A robot's lidar and antenna stand on a neck above its chest. This piece goes between the neck and the chest's lid, and spreads the neck's load over the lid's thin skin.

Interfaces, from the neck's axis and the lid's top:
- Neck: foot 72 mm across, 12 mm above the lid, with four M5 threads on a 50 mm circle at 45 degrees.
- Lid: 3.5 mm skin with matching 5.5 mm holes; screws come from below.
- A cable passes up the middle through a grommet whose lip is 26 mm across.
- Keep clear of the lifting eyes, whose rings begin 58 mm to each side when they stand crosswise, and of a second grommet, which begins 53 mm behind.

Load: about 2 kg with its centre 120 mm above the piece, at 2.5 g in any direction. That is 50 N and 6 N m. Used outdoors; 60 a year.

The lid's skin is only 3.5 mm thick, so the piece should stand on it more widely than the 72 mm neck does. I make it 110 × 96 mm, which stays clear of the lifting eyes and the rear grommet.

It is milled from 7075 plate, 12 mm high as the neck requires. A pocket from below leaves a 2 mm top and a 3 mm rim, so the outer part weighs little but still bears on the skin along its edge. In the middle a solid boss, 62 mm across, stands the full height. The four M5 screws therefore clamp metal on metal and can't bend the top.

Tilting loads the screws lightly: 6 N m over pairs 35 mm apart is 170 N a pair. The central hole is 34 mm, which clears the grommet's lip. The corners are rounded to 12 mm outside and 9 mm in the pocket, which an ordinary cutter leaves.

The part in build123d (millimetres):

```python
"""Mast base. The neck's axis is z, and the lid's top lies at z = 522; y points backward."""

import math
from build123d import *

CLEARANCE = {2: 2.4, 3: 3.4, 4: 4.5, 5: 5.5, 6: 6.6, 8: 8.8}
CHEST_TOP = 522
MAST_BASE = (110, 96, 12)
NECK_CIRCLE = 50
X, Y, Z = Vector(1, 0, 0), Vector(0, 1, 0), Vector(0, 0, 1)
DOWN = (Align.CENTER, Align.CENTER, Align.MAX)
CUT = Mode.SUBTRACT
ACROSS = {"x": (Plane.YZ, X), "y": (Plane.XZ, Y), "z": (Plane.XY, Z)}


def polar(radius, degrees):
    return radius * math.cos(math.radians(degrees)), radius * math.sin(math.radians(degrees))


def circle_of(diameter, count, start=0):
    return [polar(diameter / 2, start + 360 * k / count) for k in range(count)]


def belt(*wheels):
    """The face inside a belt that runs anticlockwise round wheels (u, v, radius); a negative radius bends it inward."""
    runs, edges = [], []
    for (u, v, r), (p, q, s) in zip(wheels, wheels[1:] + wheels[:1]):
        heading = math.atan2(q - v, p - u) + math.asin((r - s) / math.hypot(p - u, q - v))
        out = Vector(math.sin(heading), -math.cos(heading))
        runs.append((Vector(u, v) + out * r, Vector(p, q) + out * s, Vector(-out.Y, out.X)))
    for (start, end, heading), (following, _, _) in zip(runs, runs[1:] + runs[:1]):
        if (end - start).length > 1e-6:
            edges.append(Edge.make_line(start, end))
        if (following - end).length > 1e-6:
            edges.append(Edge.make_tangent_arc(end, heading, following))
    return Face(Wire(edges))


def outline(corners, radius=0):
    """A polygon with rounded corners; a corner (u, v, r) has a radius of its own."""
    points, wheels = [Vector(c[0], c[1]) for c in corners], []
    if sum(a.cross(b).Z for a, b in zip(points, points[1:] + points[:1])) < 0:
        return outline(corners[::-1], radius)
    for k, corner in enumerate(corners):
        a, b = (points[k - 1] - points[k]).normalized(), (points[(k + 1) % len(points)] - points[k]).normalized()
        r = corner[2] if len(corner) > 2 else radius
        centre = points[k] + (a + b) * (r / a.cross(b).length) if r else points[k]
        wheels.append((centre.X, centre.Y, math.copysign(r, b.cross(a).Z)))
    return belt(*wheels)


def rect(u0, v0, u1, v1, radius=0):
    return outline([(u0, v0), (u1, v0), (u1, v1), (u0, v1)], radius)


def disc(radius, u=0, v=0):
    return Face(Wire.make_circle(radius, Plane((u, v, 0))))


def slab(sketches, axis, start, end, mode=Mode.ADD):
    """Extrudes sketches along an axis: (y, z) along x, (x, z) along y, (x, y) along z."""
    plane, way = ACROSS[axis]
    faces = [f for s in (sketches if isinstance(sketches, list) else [sketches]) for f in s.faces()]
    extrude([Pos(way * min(start, end)) * (plane * f) for f in faces], abs(end - start), dir=way, mode=mode)


def spots(axis, level, points, centre=(0, 0)):
    """The points of a sketch, on the plane at that level of the axis."""
    plane, way = ACROSS[axis]
    return [plane.from_local_coords((u + centre[0], v + centre[1])) + way * level for u, v in points]


def aimed(points, way):
    """A place at each point whose -z runs along the way."""
    return [Plane(p, z_dir=-Vector(way)).location for p in points]


def drill(points, way, diameter, depth):
    with Locations(*aimed(points, way)):
        Cylinder(diameter / 2, depth, align=DOWN, mode=CUT)


with BuildPart() as base:
    slab(rect(-MAST_BASE[0] / 2, -MAST_BASE[1] / 2, MAST_BASE[0] / 2, MAST_BASE[1] / 2, 12), "z", CHEST_TOP, CHEST_TOP + MAST_BASE[2])
    slab(rect(3 - MAST_BASE[0] / 2, 3 - MAST_BASE[1] / 2, MAST_BASE[0] / 2 - 3, MAST_BASE[1] / 2 - 3, 9) - disc(NECK_CIRCLE / 2 + 6), "z", CHEST_TOP, CHEST_TOP + MAST_BASE[2] - 2, CUT)
    drill(spots("z", CHEST_TOP, circle_of(NECK_CIRCLE, 4, 45)), Z, CLEARANCE[5], MAST_BASE[2])
    drill([(0, 0, CHEST_TOP)], Z, 34, MAST_BASE[2])

result = base.part
```
